- 400 a year, for the front of an electric cylinder. The part carries the rod's bearing and the front stop buffer, and lines up the flange with the barrel.
- Datum: the barrel's front face.
- Ahead of it, the flange has a 70.5 mm recess 4.2 mm deep, then a 62 mm bore up to 16.3 mm. A wiper needs backing at 16 mm.
- Behind it, the barrel's bore is 65 mm.
- Rod: 49.96 mm, running in a bought bush of 50 x 55 x 30 mm, with up to 110 N sideways.
- Buffer: polyurethane ring, 62.3 mm outside, 52 mm bore, 12 mm long. Its front face sits 16 mm inside the barrel, and it must stay put.
- The piston may strike the buffer with 28 kN, forwards.

Concentricity is the main demand, so this is a turned part, from 6061 tube, with nose, spigot and bush seat cut in one chucking. The nose is 61.97 mm for the flange, and the spigot 64.97 mm for the barrel, 9 mm long. Behind the spigot the outside drops to 64.5 mm, so only a short length has to fit closely.

Between them a 70 mm collar, 4 mm thick, sits in the flange's recess. It takes the piston's blow: 28 kN on about 620 mm² of shoulder is 45 MPa, well within 6061. Being thinner than the recess, it carries no screw load.

A wrapped bush is made oversize to press into 55 H7. A seat of 54.98 mm would be at least 0.02 mm too tight, and would close the bush's bore toward the rod. So the bush seat is 55 H7 (55.00 to 55.03 mm), 30 mm deep from the front. Behind it the bore narrows to 51 mm, clear of the rod. The last 3 mm open to 62 mm, and the buffer's 62.3 mm outside grips there without screws or glue.

CAD program (CadQuery, mm):

```python
"""Guide sleeve. Its axis is z, pointing into the barrel: z = 0 is the nose's front face, and the barrel's front face is at z = 16."""

import math
import cadquery as cq

SLIP = 0.03  # off a spigot's diameter
EDGE = 0.5  # lead-in chamfer
SMALL_EDGE = 0.3
FLANGE_T = 20
WIPER_W = 5
WIPER_AT = -1
BORE = 65
ROD_D = 50
GUIDE_NOSE_D, GUIDE_COLLAR_D, GUIDE_COLLAR_L, GUIDE_SPIGOT_L, GUIDE_L = 62, 70, 4, 9, 35
BUSH_D, BUSH_L = 55, 30  # wrapped bush, ISO 3547; its seat is 55 H7
BUMPER_SINK = 3
FRONT_BUMPER_D = 62
X_GUIDE = WIPER_AT + WIPER_W


def lands(start, *steps, inside=False):
    """The (diameter, z) outline of a stepped shaft or bore. A step is (diameter, its end, chamfer at its start, chamfer at its end)."""
    way, points = (2 if inside else -2), []
    for d, end, first, last in ((*step, 0, 0)[:4] for step in steps):
        points += [(d + way * first, start), (d, start + first)] if first else [(d, start)]
        points += [(d, end - last), (d + way * last, end)] if last else [(d, end)]
        start = end
    return [p for k, p in enumerate(points) if k == 0 or math.dist(p, points[k - 1]) > 1e-6]


def half_section(outside, inside):
    """The sketch to revolve, between an outside and an inside outline."""
    return cq.Workplane("XZ").polyline([(d / 2, z) for d, z in outside + inside[::-1]]).close()


GUIDE_COLLAR_AT = FLANGE_T - GUIDE_COLLAR_L - X_GUIDE
GUIDE_OUTSIDE = lands(0, (GUIDE_NOSE_D - SLIP, GUIDE_COLLAR_AT, EDGE), (GUIDE_COLLAR_D, FLANGE_T - X_GUIDE, EDGE, SMALL_EDGE),
                      (BORE - SLIP, FLANGE_T - X_GUIDE + GUIDE_SPIGOT_L, 0, EDGE), (BORE - 0.5, GUIDE_L, 0, SMALL_EDGE))
GUIDE_INSIDE = lands(0, (BUSH_D, BUSH_L, EDGE), (ROD_D + 1, GUIDE_L - BUMPER_SINK), (FRONT_BUMPER_D, GUIDE_L), inside=True)

result = half_section(GUIDE_OUTSIDE, GUIDE_INSIDE).revolve(360, (0, 0, 0), (0, 1, 0))
```
